A guide bar in a log grapple swings on a short pin held at both ends.

From the inner end of the stack, along the pin:
- 0 to 20 mm: a steel arm with a 40 mm hole. Its rim is rounded at 36 mm from the pin's axis and can be reached with a punch and drill.
- 21 to 43 mm: the guide bar's flanged bronze bush, 40 mm bore, of which the bar itself covers 23 to 43 mm.
- 44 to 59 mm: a steel plate with a 40 mm hole.

The bar pulls with up to 70 kN and swings through about 110 degrees at every full grip. A cylinder sweeps past the inner end and a body plate past the outer one, so nothing may stand proud of either face. The pin must not turn or creep out, yet must come out outward in an ordinary workshop. It works in mud and rain with grease. 300 are needed a year.

No head, washer or screw is allowed at either end, so the pin is a plain cylinder, 39.8 mm across and 59 mm long, locked from the side.

An 8.5 mm hole crosses it 10 mm from the inner end, at the middle of the arm. An 8 × 36 mm spring pin, driven in from the arm's rim, grips the arm and stops the stub turning or sliding. To remove it, the spring pin is punched further in. At 36 mm it fits wholly inside the 39.8 mm stub, and both slide out together.

Held at both ends, the pin sees 70 kN × 23 × 18.5 / 41.5 = 718 Nm, or 116 MPa of bending. Strength is ample; wear in the bush decides the material. I choose 42CrMo4, turned, induction hardened clear of the cross hole so that its edge does not crack, then ground.

The inner end goes in first and has a long lead, 1 mm deep over 2 mm. The outer end has a 1 mm chamfer.

The model, in CadQuery:

```python
"""Stub pin. Flush in link arm and fork plate, which swing up between barrel and side plate. It comes out once its spring pin is punched right in."""

import cadquery as cq

LEAD_IN = 1
PIN_D = 40
PIN_PLAY = 0.2                                                                        # a bush closes in by 0.06 when pressed
BUSH_FLANGE_T = 2
END_PLAY = 1                                                                          # a side
INNER_ARM_Y = 47.5
INNER_ARM_T = 20
SLEEVE_Y = INNER_ARM_Y + INNER_ARM_T + END_PLAY + BUSH_FLANGE_T
BAR_T = 20
FORK_Y, FORK_T = SLEEVE_Y + BAR_T + END_PLAY, 15
STUB_L = FORK_Y + FORK_T - INNER_ARM_Y
SPRING_PIN_HOLE = 8.5


def turned(profile):
    """A solid about z from its corners (r, z)."""
    return cq.Workplane("XZ").polyline(profile).close().revolve(360, (0, 0, 0), (0, 1, 0))


r = (PIN_D - PIN_PLAY) / 2
blank = turned([(0, 0), (r - LEAD_IN, 0), (r, 2), (r, STUB_L - LEAD_IN), (r - LEAD_IN, STUB_L), (0, STUB_L)])
hole = (
    cq.Workplane("YZ", origin=(0, 0, INNER_ARM_T / 2))
    .circle(SPRING_PIN_HOLE / 2)
    .extrude(PIN_D, both=True)
)

result = blank.cut(hole)
```
